Design the hub that joins a robot vacuum's wheel axle to its tyre. The tyre is TPU, 66 mm across and 17 wide, moulded straight on to the hub, with about 4 mm of rubber wanted. Distances are outboard from the tread's middle. The steel axle is 4.5 mm thick, knurled from −6.5 to 1.5, and swells from 2.9 on. The axle's bearing sits partly inside the wheel: its housing, 15.4 mm across, comes in from outboard and ends at 2.0, with an 8.4 mm opening round the axle, and the bearing's face is at 3.5. Each wheel carries 17 N, takes knocks from door sills, and must pass 0.6 N m at stall. Dust and water are normal. Annual quantity: 60,000, two a robot.

Acetal is tough, takes up little water and grips a knurl well, and this shape moulds in two halves parted at the rim's middle. TPU doesn't bond to it, so the tyre must be held by form.

The rim's radius is 29 mm, which leaves 4 mm of rubber. Round its middle runs a ridge 1 mm high and 3 wide, broken by six gaps. The ridge stops the tyre walking off sideways, and the rubber in the gaps takes the drive: 0.6 N m is 20 N there, or about 1 MPa on the six faces.

The web is 2.5 mm thick and lies near the middle, so the outboard side is an 8 mm deep hollow that takes the bearing's housing with 1.5 mm to spare. A small boss enters the housing's opening. On the inboard side six ribs, 1.6 mm thick, brace web and rim. The 4.44 mm bore is 10.9 mm long and covers the whole knurl.

The part in FreeCAD (millimetres):

```python
"""Wheel hub."""

import math
import FreeCAD as App
import Part
from FreeCAD import Vector

DRAFT = 1

WHEEL_WIDTH = 17
RIM_R = 29

ORIGIN = Vector(0, 0, 0)
Z_AXIS = Vector(0, 0, 1)


def rect(x0, x1, y0, y1, z):
    return Part.makePolygon([Vector(x0, y0, z), Vector(x1, y0, z), Vector(x1, y1, z), Vector(x0, y1, z), Vector(x0, y0, z)])


def block(x0, x1, y0, y1, z0, z1, draft):
    """The outline at z0, drawn to z1 and narrowing on the way by the draft."""
    inset = abs(z1 - z0) * math.tan(math.radians(draft))
    return Part.makeLoft([rect(x0, x1, y0, y1, z0), rect(x0 + inset, x1 - inset, y0 + inset, y1 - inset, z1)], True, True)


def turned(profile, angle=360):
    """A profile of (r, z) revolved about z."""
    points = [Vector(r, 0, z) for r, z in profile]
    face = Part.Face(Part.makePolygon(points + points[:1]))
    return face.revolve(ORIGIN, Z_AXIS, angle)


def hole(d, z0, z1, lead=0.3):
    """A hole from its mouth at z0 to z1, with a lead-in."""
    return turned([(0, z0), (d / 2 + lead, z0), (d / 2, z0 + math.copysign(lead, z1 - z0)), (d / 2, z1), (0, z1)])


def tyre_keys():
    """Gaps in the hub's ridge, which the tyre fills."""
    key = turned([(RIM_R, -1.5), (RIM_R + 1.5, -1.5), (RIM_R + 1.5, 1.5), (RIM_R, 1.5)], 10)
    return [key.rotated(ORIGIN, Z_AXIS, a - 5) for a in range(30, 390, 60)]


half = WHEEL_WIDTH / 2
hub = turned([(0, -8), (4.4, -8), (4.5, -2), (26.6, -2), (26.8, -half), (RIM_R - 0.15, -half), (RIM_R, -1.5), (RIM_R + 1, -1.5), (RIM_R + 1, 1.5), (RIM_R, 1.5), (RIM_R - 0.15, half),
              (26.8, half), (26.6, 0.5), (3.4, 0.5), (3.35, 2.9), (0, 2.9)])
spoke = block(4, 27.2, -0.8, 0.8, -1, -7, DRAFT)
hub = hub.multiFuse([spoke.rotated(ORIGIN, Z_AXIS, a) for a in range(0, 360, 60)]).removeSplitter()
hub = hub.cut([hole(4.44, 2.9, -8, 0.2)] + tyre_keys()).removeSplitter()

result = hub
Part.show(result)
```
